Six per robot, 120 a year: the link that joins a walking leg's two servos. Datum: hip axis, z 0 lying 0.5 mm under the hip servo's collar; x outward.

- Hip servo above, shaft down to z -2.5. Its horn points along x: hub 7 mm, arm 1.5 thick, tip 16.1 out, lower face z -5. A 2 x 10 screw enters the shaft from below.
- Lift servo: axis along y at x 19.3, z -12.2. Case 22.8 x 12.2, y -10 to 12.7, shaft 6.1 from the outer end. Ears y -5.7 to -3.2; 2 x 7 screws at x 0.1 and 27.9, driven from +y. Its flat lead leaves the outer end at y 8 and must return inward.
- Forked foot: inner faces y -14.3 and 16.5, crossbar 14.3 from the lift axis, swinging 25° up to 75° down. Its +y arm turns on a 4 x 2 sleeve with an M2 x 5 screw and a square nut, 4 x 4 x 1.2.

Foot load: 1.6 N, 73 mm out. Indoors.

The hip horn has to drive the link and also carry it, so I bury it. It slides in from the inner end to a fitted pocket in a 6 mm roof. A 2 mm pad thickens the roof under the screw head, and the screw gets 4.5 mm of thread in the shaft.

PLA printed roof down suits 120 a year. The cheeks grow upward, and the horn's pocket is closed by a short bridge, with two small steps that carry it round the screw hole.

The cheek at -y is 4 mm thick and takes the ear screws. Its window is open below, so the servo goes in from underneath. A channel 4.4 x 1.8 mm under the roof leads the flat lead back.

The other cheek carries the pivot. Its inner face has a 4.3 mm square pocket that stops the nut turning, and the servo's case keeps the nut in. The 1.6 mm left between nut and sleeve is clamped solid, so the screw can be tight while the foot turns freely.

The model, in build123d:

```python
"""Hip bracket."""

from build123d import *

SERVO_L = 22.8
SERVO_UP = 6.8
SERVO_NOSE = 6.1  # output axis to the nearer end
SERVO_MID = SERVO_NOSE - SERVO_L / 2
EAR_T = 2.5
EAR_PITCH = 27.8
EAR_X = (SERVO_MID - EAR_PITCH / 2, SERVO_MID + EAR_PITCH / 2)
COLLAR_H = 4
COLLAR_TOP = SERVO_UP + COLLAR_H
LEAD_Z = -11.2
SERVO_GAP = 0.25  # a side, in the printed windows
HUB_D = 7
HORN_H = 4.8
HORN_T = 1.5
HORN_ROOT_W, HORN_TIP_D, HORN_REACH = 5, 3.8, 14.2
HORN_SEAT = COLLAR_TOP + 0.7  # the hub's open end, above the ears' seat
HORN_PLAY = 0.15
PILOT_D = 1.6
CLEAR_D = 2.3
NUT_W = 4
NUT_PLAY = 0.15
LEAD_IN, LAYER = 0.4, 0.2
WINDOW_LEAD_IN = 0.3
HIP_GAP = 0.5  # under the servo's collar
ROOF_T, ROOF_BACK, ROOF_SIDE = 6, -3, 14
LIFT_X, LIFT_Z = 19.3, -12.2
BRACKET_H = 18.2
ROOF_FRONT = LIFT_X + SERVO_NOSE + SERVO_GAP
CHEEK_OUT, CHEEK_IN, CHEEK_FRONT = -9.7, -5.7, 30.4  # the cheek that carries the ears
IDLE_IN, IDLE_OUT, IDLE_BACK, IDLE_DROP = 13.6, 16.2, 13.5, 2.6  # the cheek that carries the pivot
PIVOT_PAD_D, PIVOT_PAD_H = 8, 0.6  # round the nut's pocket, which the servo's case closes
NUT_SEAT, PIVOT_HOLE = 1.6, 2.2  # the wall between nut and sleeve, and its hole
LIFT_SEAT = CHEEK_IN + EAR_T
CHANNEL_W, CHANNEL_H = 4.4, 1.8  # for the lift servo's flat lead
CHANNEL_Y = LIFT_SEAT - LEAD_Z
HORN_PAD_W, HORN_PAD_H = 5.8, 2  # under the hip screw's head
HIP_DROP = COLLAR_TOP + HIP_GAP


def horn_outline(grow=0.0):
    with BuildSketch(mode=Mode.PRIVATE) as outline:
        Circle(HUB_D / 2 + grow)
        root, tip = HORN_ROOT_W / 2 + grow, HORN_TIP_D / 2 + grow
        Polygon((0, -root), (HORN_REACH, -tip), (HORN_REACH, tip), (0, root), align=None)
        with Locations((HORN_REACH, 0)):
            Circle(tip)
    return outline.sketch


ON_FLOOR, HANGING = (Align.CENTER, Align.CENTER, Align.MIN), (Align.CENTER, Align.CENTER, Align.MAX)

horn_face = HIP_DROP - HORN_SEAT - HORN_H
with BuildPart() as bracket:
    with Locations((ROOF_BACK, CHEEK_OUT, 0)):  # roof
        Box(ROOF_FRONT - ROOF_BACK, ROOF_SIDE - CHEEK_OUT, ROOF_T, align=(Align.MIN, Align.MIN, Align.MAX))
    with BuildSketch(Plane.XZ.offset(-CHEEK_IN)):  # cheek for the ears, with the servo's window open below
        Polygon((ROOF_BACK, 0), (ROOF_BACK, -BRACKET_H), (CHEEK_FRONT, -BRACKET_H), (CHEEK_FRONT, -ROOF_T), (ROOF_FRONT, 0), align=None)
        with Locations((LIFT_X + SERVO_MID, -ROOF_T)):
            Rectangle(SERVO_L + 2 * SERVO_GAP, BRACKET_H, align=(Align.CENTER, Align.MAX), mode=Mode.SUBTRACT)
    extrude(amount=CHEEK_IN - CHEEK_OUT)
    window_foot = bracket.edges().filter_by(Axis.Y).group_by(Axis.Z)[0].sort_by(Axis.X)[1:3]
    chamfer(window_foot, LEAD_IN)
    with BuildSketch(Plane.YZ.offset(IDLE_BACK)):  # cheek for the pivot
        Polygon((IDLE_IN, 0), (IDLE_IN, -BRACKET_H), (IDLE_OUT, -BRACKET_H), (IDLE_OUT, -IDLE_DROP), (ROOF_SIDE, 0), align=None)
    extrude(amount=ROOF_FRONT - IDLE_BACK)
    with Locations(Location((LIFT_X, IDLE_IN, LIFT_Z), (90, 0, 0))):
        Cone(PIVOT_PAD_D / 2 + PIVOT_PAD_H, PIVOT_PAD_D / 2, PIVOT_PAD_H, align=ON_FLOOR)
    with Locations((ROOF_BACK, 0, -ROOF_T)):
        Box(ROOF_FRONT - SERVO_L - 2 * SERVO_GAP - ROOF_BACK, HORN_PAD_W, HORN_PAD_H, align=(Align.MIN, Align.CENTER, Align.MAX))

    # The hip horn slides in from the inner end and lies captive in the roof
    with BuildSketch(Plane.XY.offset(horn_face)):
        add(horn_outline(HORN_PLAY))
    extrude(amount=HORN_T + 2 * HORN_PLAY, mode=Mode.SUBTRACT)
    with BuildSketch(Plane.XY.offset(horn_face)):
        half = HUB_D / 2 + HORN_PLAY
        Circle(half)
        Polygon((0, -half), (0, half), (ROOF_BACK + 2 * LEAD_IN, half), (ROOF_BACK, half + LEAD_IN), (ROOF_BACK - 1, half + LEAD_IN),
                (ROOF_BACK - 1, -half - LEAD_IN), (ROOF_BACK, -half - LEAD_IN), (ROOF_BACK + 2 * LEAD_IN, -half), align=None)
    extrude(amount=-horn_face, mode=Mode.SUBTRACT)
    Hole(CLEAR_D / 2, ROOF_T + HORN_PAD_H)
    with Locations((0, 0, horn_face)):  # two steps let the printer bridge round that hole
        Box(CLEAR_D, HUB_D + 2 * HORN_PLAY, LAYER, align=HANGING, mode=Mode.SUBTRACT)
        Box(CLEAR_D, CLEAR_D, 2 * LAYER, align=HANGING, mode=Mode.SUBTRACT)

    with Locations((ROOF_BACK, CHANNEL_Y, -ROOF_T)):  # the lift servo's lead runs back under the roof
        Box(ROOF_FRONT - ROOF_BACK, CHANNEL_W, CHANNEL_H, align=(Align.MIN, Align.CENTER, Align.MIN), mode=Mode.SUBTRACT)
    with Locations(*[Location((LIFT_X + x, CHEEK_IN, LIFT_Z), (-90, 0, 0)) for x in EAR_X]):
        CounterSinkHole(PILOT_D / 2, PILOT_D / 2 + LEAD_IN / 2, CHEEK_IN - CHEEK_OUT, 90)
    with Locations(Location((LIFT_X, IDLE_OUT, LIFT_Z), (-90, 0, 0))):
        Hole(PIVOT_HOLE / 2, NUT_SEAT)
    with BuildSketch(Plane.XZ.offset(NUT_SEAT - IDLE_OUT)):  # the pivot's nut lies in the cheek's inner face
        with Locations((LIFT_X, LIFT_Z)):
            Rectangle(NUT_W + 2 * NUT_PLAY, NUT_W + 2 * NUT_PLAY)
    extrude(amount=IDLE_OUT - NUT_SEAT - IDLE_IN + PIVOT_PAD_H, mode=Mode.SUBTRACT)
    chamfer(bracket.edges(Select.LAST).filter_by(GeomType.LINE).group_by(Axis.Y)[0], WINDOW_LEAD_IN)

result = bracket.part
```
